Users set how stiffly a microscope's coarse focus turns by screwing this ring in or out with their fingers, between the stand and the right-hand knob. Distances run outward from the seat of the bearing sleeve on the stand: the sleeve has a 38 mm flange up to 3 mm and a 20 x 1 mm outside thread from 4.6 to 8.6 mm, the stand's painted side reaches 1.25 mm, and the 52 mm knob begins at 10 mm. At 9 mm the ring pushes on a flat friction plate, 47.3 mm across, against a spring of about 50 N; it must be able to back off 0.3 mm from there, it gets wiped with 70% ethanol, and 3,000 are needed a year.

This is a large, thin nut with a flat face and a rim for the fingers. Glass-filled nylon is stiff enough for 50 N and forms the 20 x 1 thread in the mould on an unscrewing core, so nothing is machined. A ring that is round all over would turn with that core, though. So the hollow back has three ribs from hub to rim, 1.2 mm thick at the web and standing 2 mm off it, by which the mould holds the ring while the core unscrews. They end at 4.5 mm, which keeps them 1.2 mm clear of the sleeve's flange when the ring is backed off.

The rim is 52.6 mm across, just proud of the 52 mm knob, so that fingers find it. It narrows to 52.3 mm for draft. A solid ring 7 mm thick would sink and warp, so the back is hollow: a rim of about 2.1 mm, a web of 2.5 mm and a hub wall of about 2.4 mm.

The web's outer face, at 9 mm, is the flat that carries the friction plate. The hub starts at 3.3 mm, so it meets the sleeve's flange after exactly 0.3 mm of backing off. The rim starts at 2 mm and is then at 1.7 mm, 0.45 mm off the paint. If it started at 1.6 mm, only 0.05 mm would be left. A painted casting varies by more than that, so the rim could scrape it before the hub lands.

CAD program (FreeCAD, mm):

```python
"""Tension ring."""

import FreeCAD as App
import Part
from FreeCAD import Vector

RING_FACE = 9
KNOB_D = 52
COLLAR_GAP = 0.3


def contour(z, *steps):
    """(r, z) corners from z upward. A step is (diameter, up to z) or (diameter, tapering to, up to z)."""
    points = []
    for *d, top in steps:
        points += [Vector(d[0] / 2, 0, z), Vector(d[-1] / 2, 0, top)]
        z = top
    return points


def turned(outside, bore):
    """Revolves an outside and a bore about z."""
    corners = contour(*outside) + contour(*bore)[::-1]
    profile = Part.Face(Part.makePolygon(corners + corners[:1]))
    return profile.revolve(Vector(0, 0, 0), Vector(0, 0, 1), 360)


def rib(angle):
    """Runs from hub to rim, rooted in the web, and narrows away from it for draft."""
    corners = [Vector(11.5, y, z) for y, z in ((-0.55, 4.5), (0.55, 4.5), (0.61, 7), (-0.61, 7))]
    bar = Part.Face(Part.makePolygon(corners + corners[:1])).extrude(Vector(13.5, 0, 0))
    bar.rotate(Vector(0, 0, 0), Vector(0, 0, 1), angle)
    return bar


ring = turned((2, (KNOB_D + 0.6, KNOB_D + 0.3, RING_FACE)), (2, (48.4, 48, 6.5), (22, RING_FACE)))
collar = turned((3 + COLLAR_GAP, (24.6, 25, RING_FACE)), (3 + COLLAR_GAP, (20, RING_FACE)))

ribs = [rib(angle) for angle in (0, 120, 240)]  # the mould holds the ring by these while the core unscrews

result = ring.fuse([collar] + ribs).removeSplitter()
Part.show(result)
```
